A 12 litre spray tank is moulded hollow from HDPE, too roughly for a thread that seals. This part gives its filling hole a proper mouth. Datum: the top of the mouth.

- The tank has a flat land 24 mm below the datum, 123 mm across, with a 112 mm hole through its 3 mm wall. The joint must be permanent and tight.
- The screw cap has a 132 mm thread with 4 mm pitch.
- In the cap lies a closed-cell foam ring, 108 to 132.8 mm across and 3 mm thick. It should be pressed in by 1 mm with about 100 N, which a hand can give.
- Filled from a can or a hose, in the field.
- Crop spray, sun, vibration.
- 40 a year.

The tank is HDPE and the joint must never leak, so the neck is HDPE too and is spin-welded on; glue does not hold on this plastic. Turning gives it a true thread and a true sealing face.

A spigot of 111.9 mm centres it in the tank's hole, and the ring outside that, up to the land's edge at 123 mm, is the weld. Above 7 mm of relief come the 132 mm threads. The bore is 106 mm, wide enough to pour into.

The sealing face decides the rest. Pressing the whole foam ring would need about four times the force that a narrow contact does: 4,500 mm² against 1,130 mm². So the top carries a bead 3 mm wide, at 120 mm diameter. It stands 1.2 mm high, and sinks into the foam by 1 mm, so the foam stays just clear of the shoulders beside it.

The model, in build123d:

```python
"""Filler neck."""

import math
from build123d import *

TANK_WALL = 3
FILLER_D = 132
FILLER_L = 24
BEAD_D = 120
BEAD_H = 1.2
Z = Vector(0, 0, 1)


def sin(a):
    return math.sin(math.radians(a))


def cos(a):
    return math.cos(math.radians(a))


def point(place, *at):
    return (place * Pos(*at)).position


def way(place, along):
    return point(place, along) - place.position


def rounded(corners):
    """A face through corners (u, v) or (u, v, radius)."""
    spots, runs = [Vector(c[0], c[1]) for c in corners], []
    for k, (c, p) in enumerate(zip(corners, spots)):
        a, b = (spots[k - 1] - p).normalized(), (spots[(k + 1) % len(spots)] - p).normalized()
        half, r = a.get_angle(b) / 2, c[2] if len(c) > 2 else 0
        runs.append([p + a * r * cos(half) / sin(half), p + (a + b).normalized() * (r / sin(half) - r), p + b * r * cos(half) / sin(half)] if r else [p])
    edges = [Edge.make_three_point_arc(*r) for r in runs if len(r) > 1]
    edges += [Edge.make_line(a[-1], b[0]) for a, b in zip(runs, runs[1:] + runs[:1]) if (a[-1] - b[0]).length > 1e-6]
    face = Face(Wire(edges))
    return face if face.normal_at().Z > 0 else -face


def turned(profile, edge=0.4, at=Location(), mode=Mode.ADD):
    """Revolves corners (diameter, z); square outside corners get a lead-in chamfer."""
    spots, corners = [Vector(d / 2, z) for d, z in profile], []
    sense = sum(a.cross(b).Z for a, b in zip(spots, spots[1:] + spots[:1]))
    for k, p in enumerate(spots):
        a, b = spots[k - 1] - p, spots[(k + 1) % len(spots)] - p
        square = edge and p.X and abs(a.dot(b)) < 1e-6 and b.cross(a).Z * sense > 0 and min(a.length, b.length) > 2.4 * edge
        corners += [p + a.normalized() * edge, p + b.normalized() * edge] if square else [p]
    revolve(at * (Plane.XZ * rounded([(p.X, p.Y) for p in corners])), Axis(at.position, way(at, Z)), mode=mode)


def steps(z, *runs):
    """Corners of a stepped shaft or bore that starts at z; each run is (diameter, where it ends)."""
    return [c for (d, end), start in zip(runs, [z] + [r[1] for r in runs]) for c in ((d, start), (d, end))]


# Spin-welded into the tank
with BuildPart() as p:
    turned(steps(-FILLER_L - TANK_WALL, (FILLER_D - 20.1, -FILLER_L), (FILLER_D - 6, 7 - FILLER_L), (FILLER_D, -BEAD_H), (BEAD_D + 3, 0)) + steps(0, (BEAD_D - 3, -BEAD_H), (FILLER_D - 26, -FILLER_L - TANK_WALL)))

result = p.part
```
